The radio receiver's T-shaped antenna must lie straight across a drone's tail, clear of everything else. Datum: midway between the two tail standoffs, on the plate they stand on; x forward, y left, z up, in mm.

- Standoffs are round, 5.0 across, at (0, ±10).
- Another mount sits on the same standoffs from z 3 upward and presses this one down.
- That mount's tray fills y ±10.7 behind the standoffs, down to z −0.4 at its rear end.
- The plate ends at x −3.4, with its corners near y ±12.3, rounded to a 3 mm radius.
- The antenna's two soft-sleeved legs are 3.1 to 3.5 thick and can be bowed into place.
- Propellers sweep outside y ±24; the ground is at z −11.
- Loads are the antenna's few grams, plus grass in a crash.
- It must not screen the antenna. 600 a year.

With a tray behind the standoffs and propellers outside, the antenna's legs need holding at about y ±15. Two arms therefore splay from the standoffs and run back past the tray, to eyes between y 12.1 and 17.6.

Nylon does not screen radio and bends before it breaks. Printing it needs no tool for 600 a year, and it is printed flat so that the layers run along the arms.

The sleeves are 3.0 mm high, which fills the space under the other mount, so no screw is needed. Their 5.2 mm bores push over the standoffs, and a bar ties them together.

The eyes sit 14.3 mm behind the standoffs and 2 mm below the plate's top, outside the tray's side walls. Each has a 4.8 mm bore and, at its inner end, a 2 mm throat with three ribs on a 3.0 mm circle that grip the leg. Behind the plate's corners the arms deepen by 1.7 mm for strength.

The part in FreeCAD (millimetres):

```python
"""Receiver mount. Two splayed arms whose eyes carry the T antenna across the tail; its soft legs are bowed into them."""

import math

import FreeCAD as App
import Part
from FreeCAD import Vector

RIB_R = 0.8
CORNER_R = 1.1
LEAD_IN = 0.3
TAIL_POST = (-80.6, 10.0)
STANDOFF_D = 5.0  # over the knurl
SLEEVE_D = 7.6
SLEEVE_BORE_D = STANDOFF_D + 0.2  # a push fit as printed
RECEIVER_H = 3.0
STEM_RIBS, STEM_GRIP_D = 3, 3.0  # for the soft sleeves of antenna stems and legs of 3.1 to 3.5
CROSS_BAR_W = 2.8
EYE_X, EYE_Y, EYE_W = -9.0, 17.6, 5.5  # its front and outer faces, and its width
RECEIVER_ARM = [(0, 13.6, 0), (EYE_X, EYE_Y, 0), (-20.0, EYE_Y, 0), (-20.0, EYE_Y - EYE_W, 0), (-8.0, EYE_Y - EYE_W, 3.0), (-1.0, 7.8, 0)]
HEEL_EDGE, HEEL_H = (-3.8, 11.3), 1.7  # the arms deepen behind the rear plate's corners
EYE_BACK = [(-16.0, RECEIVER_H, 0.5), (-19.3, -4.2)]
RECEIVER_SIDE = [(0, RECEIVER_H, 0), *EYE_BACK, (-17.5, -6.4), (-12.5, -6.4), (EYE_X, -HEEL_H, 0), (0, -HEEL_H, 0)]
EYE_CENTRE, EYE_D = (-14.3, -2.0), 4.8
EYE_THROAT_D, EYE_THROAT_L = 4.4, 2.0  # ribbed, at the inner end

X, Y, Z = Vector(1, 0, 0), Vector(0, 1, 0), Vector(0, 0, 1)


def outline(corners, radius=CORNER_R):
    """A face through the corners, each rounded by its own radius or the common one."""
    points = [Vector(c[0], c[1], 0) for c in corners]
    radii = [c[2] if len(c) > 2 else radius for c in corners]
    rounds = []
    for i, (p, r) in enumerate(zip(points, radii)):
        back = (points[i - 1] - p).normalize()
        ahead = (points[(i + 1) % len(points)] - p).normalize()
        half = back.getAngle(ahead) / 2
        setback = r / math.tan(half)
        middle = p + (back + ahead).normalize() * (r / math.sin(half) - r)
        rounds.append((p + back * setback, middle, p + ahead * setback))
    edges = []
    for i, (start, middle, end) in enumerate(rounds):
        edges.append(Part.LineSegment(rounds[i - 1][2], start).toShape())
        if radii[i] > 0:
            edges.append(Part.Arc(start, middle, end).toShape())
    return Part.Face(Part.Wire(edges))


def both_sides(*places):
    return [(x, side * y) for x, y in places for side in (1, -1)]


SLEEVES = both_sides((0, TAIL_POST[1]))


def ribbed_bore(d, base, length):
    """A bore along y whose ribs grip an antenna."""
    bore = Part.makeCylinder(d / 2, length, base, Y)
    for i in range(STEM_RIBS):
        angle = math.radians(180 + i * 360 / STEM_RIBS)
        offset = Vector(math.sin(angle), 0, math.cos(angle)) * (STEM_GRIP_D / 2 + RIB_R)
        bore = bore.cut(Part.makeCylinder(RIB_R, length, base + offset, Y))
    return bore


depth = RECEIVER_H - min(z for _, z, *_ in RECEIVER_SIDE)
eye = Vector(EYE_CENTRE[0], EYE_Y - EYE_W + EYE_THROAT_L, EYE_CENTRE[1])

arm = outline(RECEIVER_ARM).translated(Z * RECEIVER_H).extrude(Z * -depth)
arm = arm.common(outline(RECEIVER_SIDE).rotated(Vector(), X, 90).extrude(Y * EYE_Y))

heel = Part.makeBox(EYE_Y, 2 * EYE_Y, HEEL_H, Vector(0, -EYE_Y, -HEEL_H))
heel.rotate(Vector(), Z, -45)
heel.translate(Vector(HEEL_EDGE[0], HEEL_EDGE[1], 0))
arm = arm.cut(heel)

arm = arm.cut(ribbed_bore(EYE_THROAT_D, eye - Y * EYE_W, 2 * EYE_W))
arm = arm.cut(Part.makeCylinder(EYE_D / 2, EYE_W, eye, Y))

sleeves = [Part.makeCylinder(SLEEVE_D / 2, RECEIVER_H, Vector(x, y, 0)) for x, y in SLEEVES]
cross_bar = Part.makeBox(CROSS_BAR_W, 2 * TAIL_POST[1], RECEIVER_H, Vector(0, -TAIL_POST[1], 0))
part = arm.multiFuse([arm.mirror(Vector(), Y), cross_bar, *sleeves]).removeSplitter()

for x, y in SLEEVES:
    base = Vector(x, y, 0)
    part = part.cut(Part.makeCylinder(SLEEVE_BORE_D / 2, RECEIVER_H, base))
    part = part.cut(Part.makeCone(SLEEVE_BORE_D / 2 + LEAD_IN, SLEEVE_BORE_D / 2, LEAD_IN, base))

result = part.removeSplitter()
Part.show(result)
```
